Levelling rods keep a palletizing robot's tool upright. Each rod end hangs on an overhung pin that turns with the rod inside a bearing boss. Distances run from the rod eye's inner face toward the boss.

- Rod eye: 40 mm bore, 40 mm wide, behind the datum.
- Seal sleeve: 0 to 16 mm, bore 40.1 mm.
- Two tapered bearing cones, 40 mm bore and 26 mm wide: from 16 and from 54 mm.
- Self-locking M40 x 1.5 locknut, 9 mm thick: from 80 mm. It sets the bearings.
- The boss is closed at 95 mm.
- Worst pull: 34 kN at the eye's middle, with the arm drawn back and braking.
- The pin must come out again for service, from the eye's side.

800 a year.

The pin is a cantilever. From the eye's middle to the middle of the near bearing is 49 mm, so 34 kN gives 1.67 kN m and 1,670,000 / 6,283 = 265 MPa in the 40 mm shank. That calls for 42CrMo4, turned, hardened and tempered, with its seat ground.

One ground diameter of 40.03 mm serves both the eye and the cones. It presses lightly into the eye's bore. A head 60 mm across and 8 mm thick stops against the eye's outer face, so the locknut can pull sleeve, cones and eye together.

Before the thread there is a 3 mm relief, 37.6 mm across, which lets the nut run up to the cone. The thread ends 90 mm from the datum, 1 mm beyond the nut and 5 mm short of the cover. An M12 thread in the head takes a puller.

The model, in OpenSCAD:

```openscad
// Rod pin; z = 0 is the boss's sealed face, 4 mm from the rod eye's inner face, and z points into the boss.

$fn = 96;
eps = 0.01;

LEAD_IN = 0.8;
TIGHT = 0.03;
PITCH_12 = 1.75;
PITCH_40 = 1.5;
GAP = 4;
ROD_T = 40;
LIP = 12;

// 33108, KM8
d = 40;
width = 26;
nut_t = 9;
boss = 90;
spread = 12;

nut_face = LIP + 2 * width + spread;
// A pin ends inside its boss, and its thread runs right through the locknut.
pin_end = max(boss - 4, nut_face + nut_t);

ROD_PIN_END = -GAP - ROD_T - 8;

head_r = (d + 20) / 2;
seat_r = (d + TIGHT) / 2;
relief_r = (d - 1.6 * PITCH_40) / 2;

// Head, seat of the bearing pair, relief, locknut thread
module rod_pin() {
    rotate_extrude()
        polygon([
            [0, ROD_PIN_END],
            [head_r - LEAD_IN, ROD_PIN_END],
            [head_r, ROD_PIN_END + LEAD_IN],
            [head_r, -GAP - ROD_T - LEAD_IN],
            [head_r - LEAD_IN, -GAP - ROD_T],
            [seat_r, -GAP - ROD_T],
            [seat_r, nut_face - 4],
            [relief_r, nut_face - 4],
            [relief_r, nut_face - 1],
            [d / 2, nut_face - 1],
            [d / 2, pin_end - LEAD_IN],
            [d / 2 - LEAD_IN, pin_end],
            [0, pin_end]
        ]);
}

// A blind tapped hole that runs up from z = 0, with its core drilled three pitches deeper
module tapped(size, pitch, depth) {
    translate([0, 0, -eps])
        cylinder(d = size, h = depth + eps);
    translate([0, 0, -eps])
        cylinder(d = size - pitch, h = depth + 3 * pitch + eps);
}

difference() {
    rod_pin();

    // puller thread
    translate([0, 0, ROD_PIN_END])
        tapped(12, PITCH_12, 18);
}
```
